This part joins a 300 mm tool disc to the two side plates of a welding gun bracket. The origin is the disc's axis on its back face, angles counted anticlockwise from the horizontal x axis, as seen from the disc toward the plate. The disc offers a 100 mm pilot recess with 8 mm of free depth; four M12 screws on a 160 mm circle at 0, 60, 180 and 240 degrees, reaching 19 mm past the face; and 12 mm dowels standing out 14 mm, at radius 80 and 300 degrees, and radius 95 and 120 degrees. The side plates are 22 mm thick and 192 mm high, centred at x = ±119, with M10 threads at heights -60, 0 and 60 and 10 mm dowels at ±30. Two parking hooks need M6 threads at x = ±42, heights -50 and -86. It carries 3,300 N m of bending and 2,800 N m of torsion. Make 200 a year, with no hand fitting.

Every interface lies on two parallel faces, so a milled 6061 plate suits, 260 x 192 mm to cover the side plates' ends. It is 20 mm thick, which gives the M12 screws their full 19 mm of thread. Bending loads the worst of them with about 12 kN.

A 99.95 mm spigot, 6 mm high, centres the disc, so the 12 mm dowels only back up the screws against torsion. They sit in radial slots, free lengthwise and with 0.05 mm of play across. Alone, each would take 2,800/0.175 = 16 kN along a narrow line and dent the slot, so the M12 screws must be tight enough to carry most of it by friction.

The M10 heads are sunk 11 mm so that the disc lies flat over them. For each side plate one dowel has a round hole and the other an upright slot, which absorbs pitch errors without fitting. The hooks' M6 threads go right through.

CAD program (build123d, mm):

```python
"""Adapter plate."""

import math
from collections import namedtuple
from build123d import *

Thread = namedtuple("Thread", "d pitch core")
M6 = Thread(6, 1, 5)
M12 = Thread(12, 1.75, 10.2)
DRILL_POINT = 140
LEAD = 0.5  # lead-in at the mouths of bores
BREAK = 0.3  # the edges of discs and plates that a hand meets are broken by so much
SLIP = 0.05
REAM_STOCK = 0.2
DOWEL_FLOAT = 0.4  # in its slot a dowel has a pilot's play across, and so much each way along
BOLT_R = 80
M10_CLEAR = 11
TOOL_SCREW_ANGLES = (60, 120, 240, 300)  # the disc's own angles, here and for its dowels: on the plate they run clockwise, from TOOL_CLOCKING below the x axis
TOOL_DOWELS, TOOL_DOWEL_D, TOOL_DOWEL_DEPTH, TOOL_DOWEL_L = ((80, 0), (95, 180)), 12, 16, 30
PILOT_D = 100
DOWEL_D = 10
ADAPTER_W, ADAPTER_H, ADAPTER_T, ADAPTER_SPIGOT = 260, 192, 20, 6
PLATE_T, PLATE_CHAMFER = 22, 1
PLATE_X = ADAPTER_W / 2 - PLATE_T
PLATE_END_SCREWS = (-60, 0, 60)
PLATE_END_DOWELS = (-30, 30)
M10_HEAD_BORE, M10_HEAD_DEPTH = 17.5, 11
HOOK_X = 42
HOOK_SCREWS = (-50, -86)
TOOL_CLOCKING = 60
FLIP = Rot(180, 0, 0)


def polar(r, angle, z=0):
    return r * math.cos(math.radians(angle)), r * math.sin(math.radians(angle)), z


def point_length(d, angle=DRILL_POINT):
    return d / 2 / math.tan(math.radians(angle / 2))


def turned(profile, mode=Mode.ADD):
    """Revolves (radius, z) corners about z."""
    with BuildSketch(Plane.XZ) as half:
        Polygon(*profile, align=None)
    revolve(half.sketch, Axis.Z, mode=mode)


def hole(places, *steps, lead=0, point=180):
    """A stepped hole of (diameter, depth) below each place."""
    r = steps[0][0] / 2
    profile, top = [(0, 0), (r + lead, 0)], -lead
    for d, depth in steps:
        profile += [(d / 2, top), (d / 2, -depth)]
        top = -depth
    profile.append((0, top - round(point_length(steps[-1][0], point), 9)))
    with BuildPart(mode=Mode.PRIVATE) as cutter:
        turned(list(dict.fromkeys(profile)))
    add([place * cutter.part for place in places], mode=Mode.SUBTRACT)


def dowel_slot(d):
    with BuildSketch() as slot:
        SlotCenterToCenter(2 * DOWEL_FLOAT, d + SLIP)
    return slot.sketch


def slotted(places, d, depth):
    """A dowel's slot below each place, along its x, with a lead-in."""
    with BuildPart(mode=Mode.PRIVATE) as cutter:
        extrude(dowel_slot(d), -depth)
        extrude(dowel_slot(d + 2 * LEAD), -LEAD, taper=45)
    add([place * cutter.part for place in places], mode=Mode.SUBTRACT)


on_adapter = lambda r, angle: polar(r, -TOOL_CLOCKING - angle)[:2]
ADAPTER_TAPS = [on_adapter(BOLT_R, a) for a in TOOL_SCREW_ANGLES]
ADAPTER_SLOTS, ADAPTER_SLOT_DEPTH = [Rot(0, 0, -TOOL_CLOCKING - a) * Pos(r, 0) for r, a in TOOL_DOWELS], TOOL_DOWEL_L - TOOL_DOWEL_DEPTH + 1
ADAPTER_SCREWS, ADAPTER_DOWELS = ([(side * (PLATE_X + PLATE_T / 2), z) for side in (-1, 1) for z in zs] for zs in (PLATE_END_SCREWS, PLATE_END_DOWELS))
ADAPTER_DOWEL_SEATS = [Pos(*p, -ADAPTER_T) * Rot(0, 0, 90) * FLIP for p in ADAPTER_DOWELS]
END_HOLES, END_SLOTS = ADAPTER_DOWEL_SEATS[::2], ADAPTER_DOWEL_SEATS[1::2]  # a hole and an upright slot for each side plate
ADAPTER_HOOK_TAPS = [(side * HOOK_X, z) for side in (-1, 1) for z in HOOK_SCREWS]
SPIGOT_D = PILOT_D - SLIP


def adapter_outline():
    with BuildSketch() as outline:
        Rectangle(ADAPTER_W, ADAPTER_H)
        chamfer(outline.vertices(), PLATE_CHAMFER)
    return outline.sketch


at = lambda points: [Pos(*p) for p in points]
with BuildPart() as adapter:
    extrude(adapter_outline(), -ADAPTER_T)
    chamfer(adapter.faces().sort_by(Axis.Z)[0].edges(), LEAD)
    chamfer(adapter.faces().sort_by(Axis.Z)[-1].edges(), BREAK)
    turned([(0, 0), (SPIGOT_D / 2, 0), (SPIGOT_D / 2, ADAPTER_SPIGOT - LEAD), (SPIGOT_D / 2 - LEAD, ADAPTER_SPIGOT), (0, ADAPTER_SPIGOT)])
    hole(at(ADAPTER_TAPS), (M12.d, ADAPTER_T))
    hole(at(ADAPTER_HOOK_TAPS), (M6.d, ADAPTER_T))
    hole(at(ADAPTER_SCREWS), (M10_HEAD_BORE, M10_HEAD_DEPTH), (M10_CLEAR, ADAPTER_T), lead=BREAK)
    hole(END_HOLES, (DOWEL_D, ADAPTER_T), lead=LEAD)
    slotted(END_SLOTS, DOWEL_D, ADAPTER_T)
    hole(ADAPTER_SLOTS, (TOOL_DOWEL_D - REAM_STOCK, ADAPTER_SLOT_DEPTH), point=DRILL_POINT)
    slotted(ADAPTER_SLOTS, TOOL_DOWEL_D, ADAPTER_SLOT_DEPTH)

result = adapter.part
```
